A toy robot sees a hand in front of its chest by infrared: two emitters shine out, and a receiver between them looks for the reflection. This part is the trim of three short tubes that they look through. It must also keep the emitters' stray light, which scatters inside the white chest, away from the receiver.

Datum: the circuit board's front face, on the middle tube's axis.
- Chest: three 8.8 mm holes in a row, 10.5 mm apart; its outer face is about 9 mm from the board at the middle. Two 2.6 mm posts inside it end 4.8 mm from the board, 16.9 mm to each side.
- Receiver and its capacitor on the board: allow 9 mm across, from 4.1 mm below the axis to 2.9 mm above, and 3 mm of height.

The part goes in from behind, before the board is there, and is glued to the chest. It sees no load but a poking finger.

Stray light is the real problem, so the part is black ABS, and the receiver gets a closed room of its own. Behind the middle tube a hood, 11.6 × 9.8 mm outside with a 1.1 mm wall, reaches down to 0.1 mm from the board. It is taller below the axis than above, as receiver and capacitor are. The emitters stay outside it.

The hood's room is 9.4 × 7.6 mm, and its corners are rounded to only 0.5 mm: at 1.1 mm they would cut about 0.1 mm into the corners of the space allowed for receiver and capacitor, and at 0.5 mm they leave 0.1 mm clear. The hood's outer corners are rounded to 1.6 mm, which keeps the wall.

The tubes are 8.6 mm across, 0.1 mm clear of the chest's holes all round, with bores of about 5.7 mm. The middle one stands 1 mm further out than its neighbours. They join on a flange, 36.8 × 9.4 mm and 1.4 mm thick, that is too large for the holes. The chest's two posts set how far forward it comes, and glue holds it there. Should the glue give, a finger can push it back only 0.1 mm, until the hood meets the board.

Tubes, flange and hood all lie along one axis, so the mould opens straight, without slides.

The part in FreeCAD (millimetres):

```python
"""Tube bezel. The three sensor tubes. Behind the middle one a closed hood reaches down to the main board, and keeps the emitters' stray light from the receiver.
The origin is on the floor in the robot's middle, z points up and the front is toward -y; the brief's datum lies at (0, -18.8, 233)."""

import math
import FreeCAD as App
import Part
from FreeCAD import Vector

FRONT = App.Placement(Vector(0, 0, 0), App.Rotation(Vector(1, 0, 0), 90))  # u = x, v = z, levels toward the front
DRAFT = 1.2
PIN_DRAFT = 0.7
LEAST_DRAFT = 0.55
GAP = 0.1  # between pieces that lie in each other
TUBE_Z, TUBE_PITCH, TUBE_OD, TUBE_BORE, TUBE_MOUTH = 233, 10.5, 8.6, 5.8, (29.6, 30.6, 29.6)
BEZEL_FLANGE, BEZEL_STOP = (22.2, 23.6), TUBE_PITCH + 6.4
HOOD, HOOD_WALL = [(5.8, TUBE_Z - 5.5, 1.6), (5.8, TUBE_Z + 4.3, 1.6)], 1.1  # the right half of the bezel's hood round the gesture receiver and its capacitor; with corners of 2.2 its room would cut into their space
BOARD_Y = 17.6
BOARD_T = 1.2
BOARD_FACE = BOARD_Y + BOARD_T


def filleted(half, level):
    """A whole outline from its right half, in straight lines and arcs."""
    (u, low, r), (_, high, _) = half
    centres = [(u - r, low + r), (u - r, high - r), (r - u, high - r), (r - u, low + r)]
    arcs = []
    for k, (x, y) in enumerate(centres):
        angles = [math.radians(90 * k + a) for a in (-90, -45, 0)]
        arcs.append([Vector(x + r * math.cos(a), y + r * math.sin(a), level) for a in angles])
    edges = []
    for arc, following in zip(arcs, arcs[1:] + arcs[:1]):
        edges.append(Part.Arc(*arc).toShape())
        edges.append(Part.LineSegment(arc[2], following[0]).toShape())
    return Part.Wire(edges)


def inset(half, by):
    """The outline with its sides moved inward."""
    (u, low, r), (_, high, _) = half
    return [(u - by, low + by, r - by), (u - by, high - by, r - by)]


def pad(half, low, high, draft=DRAFT):
    """A rounded outline raised from low to high, and narrowing that way."""
    narrowed = inset(half, abs(high - low) * tan(draft))
    return Part.makeLoft([filleted(half, low), filleted(narrowed, high)], True, True)


def slot(span, r, level, spot=(0, 0)):
    """A round-ended outline with its centres span apart."""
    a = span / 2
    x, y = spot
    p = [Vector(x + u, y + v, level) for u, v in ((-a, -r), (a, -r), (a + r, 0), (a, r), (-a, r), (-a - r, 0))]
    return Part.Wire([
        Part.LineSegment(p[0], p[1]).toShape(),
        Part.Arc(p[1], p[2], p[3]).toShape(),
        Part.LineSegment(p[3], p[4]).toShape(),
        Part.Arc(p[4], p[5], p[0]).toShape(),
    ])


def oval(width, height, low, high, spot=(0, 0), draft=DRAFT):
    """A round-ended bar that has these sizes at high, and widens toward low."""
    more = abs(high - low) * tan(draft)
    return Part.makeLoft([slot(width - height, height / 2 + more, low, spot),
                          slot(width - height, height / 2, high, spot)], True, True)


def tan(degrees):
    return math.tan(math.radians(degrees))


TUBES = [((k - 1) * TUBE_PITCH, TUBE_Z) for k in range(3)]

back, front = BEZEL_FLANGE
flange = oval(2 * BEZEL_STOP + 3, TUBE_OD + 0.8, back, front, (0, TUBE_Z))
solids = [pad(HOOD, back, end) for end in (front, BOARD_FACE + GAP)]
rooms = [pad(inset(HOOD, HOOD_WALL), BOARD_FACE, back, LEAST_DRAFT)]

lead = 0.6
for (u, v), mouth in zip(TUBES, TUBE_MOUTH):
    # tube, with a chamfered tip
    low = front - 0.1
    r = TUBE_OD / 2
    solids.append(Part.makeCone(r + (mouth - low) * tan(PIN_DRAFT), r, mouth - lead - low, Vector(u, v, low)))
    solids.append(Part.makeCone(r, r - lead, lead, Vector(u, v, mouth - lead)))
    # bore, which widens toward the mouth
    low = back - 1
    r = (TUBE_BORE - 0.2) / 2
    depth = mouth + 1 - low
    rooms.append(Part.makeCone(r, r + depth * tan(PIN_DRAFT), depth, Vector(u, v, low)))

bezel = flange.multiFuse(solids).removeSplitter()
for room in rooms:
    bezel = bezel.cut(room)
bezel = bezel.removeSplitter()

result = bezel.transformed(FRONT.toMatrix())
Part.show(result)
```
